- Joins a wafer robot's turning column to the housing that carries both arms; clean room air; 300 a year.
- Datum: column axis, housing underside; +y is rear. All in mm.
- Column: top at −13, outside 134, bore 114, six M4 threads on 124 from +x.
- Housing: outline round R46 at the shoulders (±60, −42) and R67 on the axis; M4 threads at (±83.5, −75.6), (±84.7, −6.8), (±36, −83); M4 screws come down at (±16, 59.9). Refitted, it must bring a wafer 654 out back within 0.2.
- Motor plates, 106 across, pass through the middle.
- At each shoulder a clamp hangs 10.5 down, reaching 12 inward, 41 outward, 28 either side; its 3 mm hose runs inward. A belt pulley hangs 2 down; the belt, 36 across, runs to (±26, 7).
- A 2.5 key passes at (±70.4, 11.5) and (±22.8, −81.9).
- Turning torque peaks at 98 N m.

The tray goes on the column before the housing covers it, so six M4 screws can be driven from above, their heads seated 4.5 below the seam. At peak torque each carries 98 / (0.062 × 6) = 263 N. A 113.9 spigot centres the tray in the column.

Six housing screws stand outside the column and go up from below. Two more at the rear lie over the column's wall, so they come down into threads in the tray. Two 4 mm dowels, 156 apart, locate the housing; 0.02 of play moves the wafer 0.02 / 156 × 654 = 0.08 either way.

The clamps set the thickness of 13: their pockets are 11 deep, which leaves 0.5 of air and a floor of 2. The pockets open inward for the hoses. Belt reliefs 4 deep clear the pulleys by 2, and the 110 opening clears the motor plates by 2. Four 6 mm holes pass the key.

It is milled from 6061-T6 and painted.

CAD program (CadQuery, mm):

```python
"""Head tray."""

import math
import cadquery as cq


def polar(radius, angle, about=(0, 0)):
    return about[0] + radius * math.cos(math.radians(angle)), about[1] + radius * math.sin(math.radians(angle))


def circle_of(diameter, count, start=0, about=(0, 0)):
    return [polar(diameter / 2, start + 360 * k / count, about) for k in range(count)]


def grid(xs, ys):
    return [(x, y) for x in xs for y in ys]


def pair(offset, middle=0):
    return middle - offset, middle + offset


def belt_centres(pitch, belt, first, second):
    """How far apart a belt holds two pulleys; all three are given by their teeth."""
    straight = belt - (first + second) / 2
    return round(pitch * (straight + math.sqrt(straight ** 2 - 2 * ((first - second) / math.pi) ** 2)) / 4, 2)


PITCH = {2.5: 0.45, 3: 0.5, 4: 0.7, 5: 0.8, 6: 1}
CLEAR = {2.5: 2.9, 3: 3.4, 4: 4.5, 5: 5.5, 6: 6.6}
COUNTERBORE = {2.5: 5, 3: 6.5, 4: 7.6, 5: 10, 6: 11}
HEAD_SINK = 4.5  # a counterbore that hides an M4 head
WIDE_SLIP = 0.1
GRIP = 0.02
REAMING = 0.2  # the drill before a reamer is this much smaller
LEAD_IN = 0.5  # chamfer on bores and spigots
SEAM_EDGE = 0.4
CORNER = 3.5  # inside corners of milled pockets
HTD3_PITCH = 3
COLUMN_D = 134
COLUMN_BORE, COLUMN_BOLTS = 114, 124
COLUMN_SCREWS = circle_of(COLUMN_BOLTS, 6)
TRAY_THICK = 13
HEAD_RADIUS = 46
SHOULDER_X, SHOULDER_Y = 60, -42
SHOULDERS = grid(pair(SHOULDER_X), [SHOULDER_Y])
TRAY_OPENING, TRAY_FLOOR, TRAY_SPIGOT = 110, 2, 2.5
TRAY_SCREWS = [(side * x, y) for side in pair(1) for x, y in (polar(41, -55, SHOULDERS[1]), polar(43, 55, SHOULDERS[1]), (36, SHOULDER_Y - 41))]
HOUSING_SCREWS = [polar(COLUMN_BOLTS / 2, a) for a in pair(15, 90)]
TRAY_DOWELS = grid(pair(78), [1.5])  # the housing goes back on its tray where it was taught
TRAY_DOWEL_D, TRAY_DOWEL_LENGTH = 4, 12
REACH_TEETH, REACH_MOTOR_TEETH, REACH_BELT = 36, 24, 70
REACH_CENTRES = belt_centres(HTD3_PITCH, REACH_BELT, REACH_TEETH, REACH_MOTOR_TEETH)
REACH_BELT_ANGLES = pair(34.5, 90)
REACH_MOTORS = [polar(REACH_CENTRES, a, at) for a, at in zip(REACH_BELT_ANGLES, SHOULDERS)]
REACH_RELIEF = 21
RELIEF_DEPTH = 4
ANCHOR_HUB, ANCHOR_HALF, ANCHOR_PAD, ANCHOR_CLAMP = 12, 16, 5, 9.5
ANCHOR_SCREWS = [polar(39, a) for a in pair(36)]
ANCHOR_PINS = [polar(39, a) for a in pair(22)]
HOSE_RUN = 38  # from a shoulder inward to where its vacuum hose drops
RING_BOLTS = 109
KEY_HOLE_D, KEY_HOLES = 6, [(side * x, y) for side in pair(1) for x, y in (polar(RING_BOLTS / 2, a, SHOULDERS[1]) for a in (79, 227))]  # through the head, for the key to those of the arms' screws that never swing clear of it


def wraps(wheels):
    """A band runs anticlockwise round wheels (x, y, radius): the angle at which it meets each, and its wrap."""
    leaves = [math.degrees(math.atan2(b[1] - a[1], b[0] - a[0]) - math.acos((a[2] - b[2]) / math.dist(a[:2], b[:2]))) for a, b in zip(wheels, wheels[1:] + wheels[:1])]
    return [(leaves[k - 1], (leaves[k] - leaves[k - 1]) % 360) for k in range(len(wheels))]


def hull(*wheels):
    """The closed outline of a band round wheels (x, y, radius), drawn at level 0."""
    arcs = [[polar(r, meets + wrap * f, (x, y)) for f in (0, 0.5, 1)] for (x, y, r), (meets, wrap) in zip(wheels, wraps(wheels))]
    band = cq.Workplane("XY").moveTo(*arcs[0][0]).threePointArc(*arcs[0][1:])
    for start, middle, end in arcs[1:]:
        band = band.lineTo(*start).threePointArc(middle, end)
    return band.close()


def anchor_relief(depth, play=0.5, wide=9):
    """Room in the tray for an anchor and for its clamp screw's head."""
    back, front, half = -ANCHOR_HUB - play, ANCHOR_SCREWS[0][0], ANCHOR_HALF + play
    bar = hull(*[(*at, ANCHOR_PAD + play) for at in sorted(ANCHOR_SCREWS + ANCHOR_PINS, key=lambda at: at[1])]).extrude(-depth)
    clamp_reach = ANCHOR_HALF + 3
    clamp = (
        cq.Workplane("XY")
        .center(ANCHOR_CLAMP, -clamp_reach / 2)
        .slot2D(clamp_reach + wide, wide, 90)
        .extrude(-depth)
    )
    return (
        cq.Workplane("XY")
        .center((back + front) / 2, 0)
        .rect(front - back, 2 * half)
        .extrude(-depth)
        .edges("|Z and <X")
        .fillet(CORNER)
        .union(bar)
        .edges("|Z")
        .filter(lambda e: e.Center().x > 0 and abs(abs(e.Center().y) - half) < 1e-4)
        .fillet(CORNER)
        .union(clamp)
    )


def hose_way(x, depth, play=0.5, wide=9):
    """Room for the vacuum hose, whose way is open to the middle as far back as the anchor's rear face."""
    y0, y1 = SHOULDER_Y - wide / 2, SHOULDER_Y + ANCHOR_HALF + play
    return (
        cq.Workplane("XY")
        .center(x, (y0 + y1) / 2)
        .rect(HOSE_RUN, y1 - y0)
        .extrude(-depth)
        .edges("|Z")
        .fillet(CORNER)
    )


top = cq.Workplane("XY")
underside = cq.Workplane("XY", origin=(0, 0, -TRAY_THICK))

spigot = (
    underside.circle((COLUMN_BORE - WIDE_SLIP) / 2)
    .extrude(-TRAY_SPIGOT)
    .faces("<Z")
    .edges()
    .chamfer(LEAD_IN)
)
tray = (
    hull(*[(*at, HEAD_RADIUS) for at in SHOULDERS], (0, 0, COLUMN_D / 2))
    .extrude(-TRAY_THICK)
    .faces("|Z")
    .edges()
    .chamfer(SEAM_EDGE)
    .union(spigot)
    .copyWorkplane(top)
    .hole(TRAY_OPENING)
)

pocket_depth = TRAY_THICK - TRAY_FLOOR
relief = anchor_relief(pocket_depth)
for shoulder, angle in zip(SHOULDERS, (180, 0)):
    tray = tray.cut(relief.rotate((0, 0, 0), (0, 0, 1), angle).translate((*shoulder, 0)))
for x in pair(SHOULDER_X - HOSE_RUN / 2):
    tray = tray.cut(hose_way(x, pocket_depth))
for shoulder, motor in zip(SHOULDERS, REACH_MOTORS):
    tray = tray.cut(hull((*shoulder, REACH_RELIEF), (*motor, 15)).extrude(-RELIEF_DEPTH))

# Screws down into the column, and up into the housing
tray = tray.copyWorkplane(top).pushPoints(COLUMN_SCREWS).cboreHole(CLEAR[4], COUNTERBORE[4], HEAD_SINK)
tray = tray.copyWorkplane(top).pushPoints(TRAY_SCREWS).hole(CLEAR[4])
tray = tray.cut(underside.pushPoints(TRAY_SCREWS).circle(COUNTERBORE[4] / 2).extrude(HEAD_SINK))

# Blind tapped holes; the drill goes two pitches further
tray = tray.copyWorkplane(top).pushPoints(HOUSING_SCREWS).hole(4, 10)
tray = tray.copyWorkplane(top).pushPoints(HOUSING_SCREWS).hole(4 - PITCH[4], 10 + 2 * PITCH[4])

# Reamed blind holes; the drill goes 1 further
drill_d, drill_depth = TRAY_DOWEL_D - REAMING, TRAY_DOWEL_LENGTH / 2 + 1
drill = (
    cq.Workplane("XZ")
    .polyline([(0, 0), (drill_d / 2, 0), (drill_d / 2, -drill_depth), (0, -drill_depth - 0.3 * drill_d)])
    .close()
    .revolve(360, (0, 0, 0), (0, 1, 0))
)
tray = tray.copyWorkplane(top).pushPoints(TRAY_DOWELS).hole(TRAY_DOWEL_D - GRIP, TRAY_DOWEL_LENGTH / 2)
for x, y in TRAY_DOWELS:
    tray = tray.cut(drill.translate((x, y, 0)))

tray = tray.copyWorkplane(top).pushPoints(KEY_HOLES).hole(KEY_HOLE_D)

result = tray
```
